Under a washbasin, a plate spreads the pull of two M6 studs that hold a tap down, 1,250 N each, through a rubber washer of the same outline. Measured from the tap's axis, x forward, the studs are at (−10.3, ±8.5) and two hoses, up to 12 mm thick, hang at (4.4, ±7.6); the basin's hole is 35 mm, and the tap may sit 0.75 mm off its centre. The hoses are already in place when the plate goes on, it is damp down there, and 50,000 plates a year are wanted.

The plate bridges the hole and bends between its studs and the basin, so it needs strength more than looks: 5 mm S355 steel, pierced and blanked in a die, tumbled and zinc plated against damp.

It is 56 mm across, so it overlaps the hole's edge by 10.5 mm, and by 9.75 mm with the tap off centre. A gap 28 mm wide, open to the front, lets the plate slip round the hoses. It starts at x −2 and clears them by about 0.4 mm. Its inner corners have a 6 mm radius, which follows the hoses and eases the stress.

The stud holes are 6.6 mm, with 5 mm of steel left to the gap, one thickness, which suits piercing.

The stress at the holes is estimated at 260 MPa, against a yield of 355, still to be tested. At 3 mm thickness it would rise by (5/3)² and pass yield.

The part in FreeCAD (millimetres):

```python
"""Horseshoe plate."""

import FreeCAD as App
import Part
from FreeCAD import Vector

STUD_X = -10.3
STUD_Y = 8.5
STUDS = [(STUD_X, -STUD_Y), (STUD_X, STUD_Y)]
HORSESHOE_D = 56
HORSESHOE_T = 5
HORSESHOE_HOLE_D = 6.6
GAP_X, GAP_W, GAP_R, HORN_R = -2, 28, 6, 3


def upright_edges(shape):
    """The straight edges along Z, sorted by X."""
    edges = [
        e for e in shape.Edges
        if isinstance(e.Curve, Part.Line) and abs(e.Curve.Direction.z) > 0.999
    ]
    return sorted(edges, key=lambda e: e.CenterOfMass.x)


# the gap for the hoses
gap = Part.makeBox(HORSESHOE_D, GAP_W, HORSESHOE_T, Vector(GAP_X, -GAP_W / 2, 0))
gap = gap.makeFillet(GAP_R, upright_edges(gap)[:2])

plate = Part.makeCylinder(HORSESHOE_D / 2, HORSESHOE_T).cut(gap)
plate = plate.makeFillet(HORN_R, upright_edges(plate)[-2:])
for x, y in STUDS:
    plate = plate.cut(Part.makeCylinder(HORSESHOE_HOLE_D / 2, HORSESHOE_T, Vector(x, y, 0)))

result = plate
Part.show(result)
```
